A titrator's burette is taken off for cleaning, without tools. This ring holds it down on its socket. Heights are from the socket's top face.

- The socket has an M52 x 2 outside thread from its top face to 7 mm below. A shoulder, 56 mm across, lies 10 mm below.
- The burette stands on the top face with a flange 48 mm across and 3 mm thick. A 42 mm tube rises from the flange.
- The drive pushes the burette up with 100 N at most.
- Fingers tighten the ring to about 1 N m. Ring and fingers have a radius of 38 mm round the axis.
- Titrant drips on it: acids, alkalis and silver nitrate, in water or ethanol.
- Make 1,500 a year, with tooling spread over five years.

At 7,500 rings in five years, a mould with an unscrewing core is worth having, and it forms the thread in the same shot. Polypropylene stands up to the acids, alkalis and ethanol.

The ring is 12 mm deep under its roof. With the roof on the flange, its foot ends 9 mm below the socket's top, 1 mm short of the shoulder. So it always clamps the burette and never the socket.

The roof is 3 mm thick, with a 42.6 mm opening that clears the tube by 0.3 mm. It overlaps the flange by 2.7 mm all round, about 384 mm². There 100 N is 0.26 MPa, little enough for a plastic that creeps.

The grip is about 59 mm across, so 1 N m takes 34 N at the fingers. Sixty grooves, 0.35 mm deep at their lower ends and 0.45 mm near the top, stop them slipping and leave about 3 mm of wall outside the thread. The gate is on the edge of the 64 mm rim at the foot, away from thread and seat.

CAD program (build123d, mm):

```python
"""Retaining ring, roof up; z = 0 is its foot, 9 mm below the socket's top face."""

from math import radians, tan
from build123d import *

SUB = Mode.SUBTRACT


def turned(profile):
    """A body of revolution from (r, z) points; a third number rounds that corner."""
    with BuildPart() as body:
        with BuildSketch(Plane.XZ) as section:
            Polygon(*[p[:2] for p in profile], align=None)
            for r, z, radius in [p for p in profile if len(p) == 3]:
                fillet(section.vertices().sort_by_distance((r, z))[0], radius)
        revolve(axis=Axis.Z)
    return body.part


def solid(profile):
    return turned([(0, profile[0][1]), *profile, (0, profile[-1][1])])


def cone(r, z0, z1, draft=0.0):
    """Radius r at z0, narrowing toward z1 by the draft."""
    return solid([(r, z0), (r - abs(z1 - z0) * tan(radians(draft)), z1)])


def flutes(count, r, z0, z1, radius, draft):
    """Grip grooves round a wall of radius r at z0 that narrows toward z1."""
    groove = Pos(r + radius / 2, 0, z0) * Rot(0, -draft if z1 > z0 else draft, 0) * cone(radius, 0, z1 - z0, -0.6)
    return [Rot(0, 0, 360 * k / count) * groove for k in range(count)]


with BuildPart() as ring:
    add(turned([(26, 0), (31, 0), (32, 0.6), (31.9, 2.5), (29.6, 3.2), (29.2, 15, 1.5), (21.4, 15), (21.3, 12), (26, 12)]))
    add(flutes(60, 29.6, 3.6, 15.5, 0.7, 2), mode=SUB)

result = ring.part
```
